Behind the 2.5 mm skin of an 800 mm snow blade, two inner stiffeners pass the push into a cross tube and hold the skids. With y measured back from the skin's upright face and z from the ground, the skin is upright from z 66 to 172, leans forward by 30° above that up to z 247, and by 40° below; the tube is 30 mm square with its corners rounded to 4 mm, centred at y 23.5, z 119, and each skid hangs on two M8 bolts at y 30, z 52 and 76. A blow from a stone may put 1.7 kN on one stiffener, among snow and salt, and 40 are made a year.

The stiffener follows the skin, so its front edge has the same three flats. It is a flat 4 mm S235 plate, laser cut, welded in and powder coated with the blade.

Three tabs, 26 long, pass through slots in the skin: two in the upright flat at z 94 and 144, and one in the upper flat. They locate the plate without a jig and end flush with the face, where they are welded.

The tube runs through a 30.4 mm square window, which leaves 0.2 mm a side for assembly. Under 1.7 kN the window's edge presses on the tube, which is flat for 22 mm between its rounded corners, with 1,700 / (22 × 4) = 19 MPa.

Round window and skid bolts the plate reaches back to y 48. That leaves 9 mm behind the tube and 13.5 behind the 9 mm bolt holes. Higher up it tapers to 19.5 mm, which ends 22 mm behind the skin's face.

The model, in FreeCAD:

```python
"""Blade rib, drawn flat: the sketch's x runs back as the brief's y does, but the skin's upright face lies on x = -78; the sketch's y is the height z above the ground."""

import math
import FreeCAD as App
import Part
from FreeCAD import Vector

SIDE_T = 2.5
PLATE_T = 4
CLEAR = {3: 3.4, 4: 4.5, 5: 5.5, 6: 6.6, 8: 9, 10: 11, 12: 13.5}  # clearance holes, ISO 273 medium
BLADE_H = 247
BLADE_Y = -78
BLADE_KNEE = 66
BLADE_WAIST = 172
BLADE_TOP_ANGLE, BLADE_TOE_ANGLE = 30, 40  # from upright
BLADE_TOP = (BLADE_Y - (BLADE_H - BLADE_WAIST) * math.tan(math.radians(BLADE_TOP_ANGLE)), BLADE_H)
BLADE_EDGE = (BLADE_Y - BLADE_KNEE * math.tan(math.radians(BLADE_TOE_ANGLE)), 0)
RIB_DEEP = 22
TAB_L, TAB_Z, TAB_DOWN = 26, (94, 144), 52
STRIP_SHOWS = 14
PUSH_TUBE, PUSH_Y, PUSH_Z = 30, -54.5, 119
SKID_Y = -48
SKID_BOLT_Z = (52, 76)
SKID_W = 36


def toward(point, length, angle):
    return point[0] + length * math.cos(math.radians(angle)), point[1] + length * math.sin(math.radians(angle))


def heading(a, b):
    return math.degrees(math.atan2(b[1] - a[1], b[0] - a[0]))


def shifted(points, gaps):
    """The line through points, with each leg moved to its left by its gap."""
    legs = [(toward(a, gap, heading(a, b) + 90), toward(b, gap, heading(a, b) + 90)) for a, b, gap in zip(points, points[1:], gaps)]
    corners = []
    for (a, b), (c, d) in zip(legs, legs[1:]):
        u, v = (b[0] - a[0], b[1] - a[1]), (d[0] - c[0], d[1] - c[1])
        k = ((c[0] - a[0]) * v[1] - (c[1] - a[1]) * v[0]) / (u[0] * v[1] - u[1] * v[0])
        corners.append((a[0] + k * u[0], a[1] + k * u[1]))
    return [legs[0][0], *corners, legs[-1][1]]


BLADE_FACE = [BLADE_TOP, (BLADE_Y, BLADE_WAIST), (BLADE_Y, BLADE_KNEE), toward(BLADE_EDGE, STRIP_SHOWS, 90 - BLADE_TOE_ANGLE)]
BLADE_BACK = shifted(BLADE_FACE, [SIDE_T] * 3)
RIB_BACK = shifted(BLADE_FACE, [RIB_DEEP] * 3)
RIB_TOP = (BLADE_TOP[0] + RIB_DEEP / math.cos(math.radians(BLADE_TOP_ANGLE)), BLADE_H)
RIB_TOE = toward(BLADE_BACK[3], 10, 90 - BLADE_TOE_ANGLE)


def rib_plate(rear):
    """A plate that fits the blade's back, with tabs through the skin; rear is the rest of its outline, from below."""
    points = [RIB_TOP, toward(BLADE_BACK[0], 1.5, BLADE_TOP_ANGLE - 90), BLADE_BACK[1], BLADE_BACK[2], RIB_TOE, *rear]
    outline = Part.makePolygon([Vector(x, y, 0) for x, y in points + points[:1]])
    plate = Part.Face(outline).extrude(Vector(0, 0, PLATE_T))
    tabs = [Part.makeBox(2 * SIDE_T, TAB_L, PLATE_T, Vector(BLADE_Y, z - TAB_L / 2, 0)) for z in TAB_Z]
    top_tab = Part.makeBox(2 * SIDE_T, TAB_L, PLATE_T, Vector(0, -TAB_L / 2, 0))
    top_tab.rotate(Vector(0, 0, 0), Vector(0, 0, 1), BLADE_TOP_ANGLE)
    top_tab.translate(Vector(*toward(BLADE_TOP, TAB_DOWN, BLADE_TOP_ANGLE - 90), 0))
    return plate.multiFuse(tabs + [top_tab]).removeSplitter()


rear = SKID_Y + SKID_W / 2
rib = rib_plate([(RIB_TOE[0] + RIB_DEEP, RIB_TOE[1]), (rear, SKID_BOLT_Z[0] - 16), (rear, PUSH_Z + PUSH_TUBE / 2 + 8), RIB_BACK[1]])

push_w = PUSH_TUBE + 0.4
push_hole = Part.makeBox(push_w, push_w, PLATE_T + 2, Vector(PUSH_Y - push_w / 2, PUSH_Z - push_w / 2, -1))
push_hole = push_hole.makeFillet(3, [e for e in push_hole.Edges if e.BoundBox.ZLength > PLATE_T])
rib = rib.cut(push_hole)
for z in SKID_BOLT_Z:
    rib = rib.cut(Part.makeCylinder(CLEAR[8] / 2, PLATE_T + 2, Vector(SKID_Y, z, -1)))

result = rib
Part.show(result)
```
